- Spreads the pressure of two M8 bolts over the front of a prosthetic ankle spring.
- Datum: floor under the toe; x toward the heel, z up.
- Behind it: a flat packing face at x = 155, from z = 113 to 150, about 31 to 34 mm wide.
- Bolts: along x at z = 143.5 and 123.5, with 16 mm washers in front; about 15.6 kN preload each.
- Above: the adapter's underside is at z = 154.8 forward of x = 152.2, then slopes down to (157, 150).
- Below the packing: a spring leaf with its free top at z = 109. It can move forward about 3 mm at z = 97.5 and needs progressive support.
- Wet use, bending in every step.
- Yearly need: 2,000.

The plate has two tasks: even clamping above and a soft landing for the moving leaf below. A carbon-ply laminate pressed in a matched mould gives both faces in one cure; only the two 8.4 mm holes are drilled afterwards.

It is 4.5 mm thick under the washers and flat down to z = 120. From there the back curves forward and leaves about 3 mm at the lower tip, so the leaf closes onto a curve instead of striking an edge. The tail thins to 2.8 mm, which lets it yield a little.

The top stops at z = 154, with its rear corner bevelled to clear the adapter's sloping face. The sides taper from the spring's width at the back to a narrower front outline at the top.

CAD program (FreeCAD, mm):

```python
"""Clamp plate."""

import math

import FreeCAD as App
import Part
from FreeCAD import Vector

M8_CLOSE = 8.4
PACK_FRONT = 155
PACK_TOP = 150
SPACER_BOTTOM = 113
PACK_WIDTHS = [(160, 15.3), (130, 16.2), (110, 17.3), (90, 18.7), (60, 21), (36, 23.2), (20, 24.5)]  # (z, half width)
UPPER_BOLT_Z = (143.5, 123.5)
PLATE_T, PLATE_TIP_T, PLATE_FLARE = 4.5, 2.8, 1.3
PLATE_TOP, PLATE_BOTTOM, PLATE_BEARS_TO = 154, 97.5, 120
TIP_LAND = 1  # what is left of its thickness where the bevel under the adapter runs out
PLATE_WIDTHS = [(160, 6), (148, 11.2), (138, 13.8), (120, 16), (90, 16.4)]  # (z, half width)
UPPER_BOLTS = [Vector(PACK_FRONT - PLATE_T, 0, z) for z in UPPER_BOLT_Z]
REACH = 50  # half the length of a prism that is trimmed afterwards


def outline(x, widths):
    """A symmetric outline along z, through (z, half width), in the plane at x."""
    right, left = [[Vector(x, side * w, z) for z, w in widths] for side in (1, -1)]
    right_curve, left_curve = Part.BSplineCurve(), Part.BSplineCurve()
    right_curve.interpolate(right)
    left_curve.interpolate(left)
    return Part.Wire([
        Part.makeLine(left[0], right[0]),
        right_curve.toShape(),
        Part.makeLine(right[-1], left[-1]),
        left_curve.toShape(),
    ])


def flare_arc(start, end):
    """An arc in the XZ plane that leaves start straight down and runs to end."""
    chord = end - start
    radius = (chord.x**2 + chord.z**2) / (2 * chord.x)
    half_angle = math.atan2(chord.x, -chord.z)
    middle = start + Vector(radius * (1 - math.cos(half_angle)), 0, -radius * math.sin(half_angle))
    return Part.Arc(start, middle, end).toShape()


def plate_back():
    """The clamp plate's back, from the bevel under the adapter down to the flared tail."""
    front = PACK_FRONT - PLATE_T
    tip = Vector(front + TIP_LAND, 0, PLATE_TOP)
    top = Vector(PACK_FRONT, 0, PACK_TOP)
    bend = Vector(PACK_FRONT, 0, PLATE_BEARS_TO)
    tail = Vector(front - PLATE_FLARE + PLATE_TIP_T, 0, PLATE_BOTTOM)
    return [Part.makeLine(tip, top), Part.makeLine(top, bend), flare_arc(bend, tail)]


def plate_section():
    front = PACK_FRONT - PLATE_T
    tip = Vector(front + TIP_LAND, 0, PLATE_TOP)
    top = Vector(front, 0, PLATE_TOP)
    bend = Vector(front, 0, SPACER_BOTTOM)
    tail = Vector(front - PLATE_FLARE, 0, PLATE_BOTTOM)
    edges = plate_back() + [
        Part.makeLine(tail + Vector(PLATE_TIP_T, 0, 0), tail),
        flare_arc(bend, tail),
        Part.makeLine(bend, top),
        Part.makeLine(top, tip),
    ]
    return Part.Face(Part.Wire(edges))


def plate_blank():
    """The clamp plate as it leaves its mould."""
    behind = [row for row in PACK_WIDTHS if row[0] >= PLATE_WIDTHS[-1][0]]
    sides = [
        outline(PACK_FRONT - PLATE_T - PLATE_FLARE - 0.1, PLATE_WIDTHS),
        outline(PACK_FRONT + 0.1, behind),
    ]
    section = plate_section().translated(Vector(0, -REACH, 0))
    plate = section.extrude(Vector(0, 2 * REACH, 0))
    return plate.common(Part.makeLoft(sides, True, True))


plate = plate_blank()
for bolt in UPPER_BOLTS:
    plate = plate.cut(Part.makeCylinder(M8_CLOSE / 2, REACH, bolt, Vector(1, 0, 0)))

result = plate
Part.show(result)
```
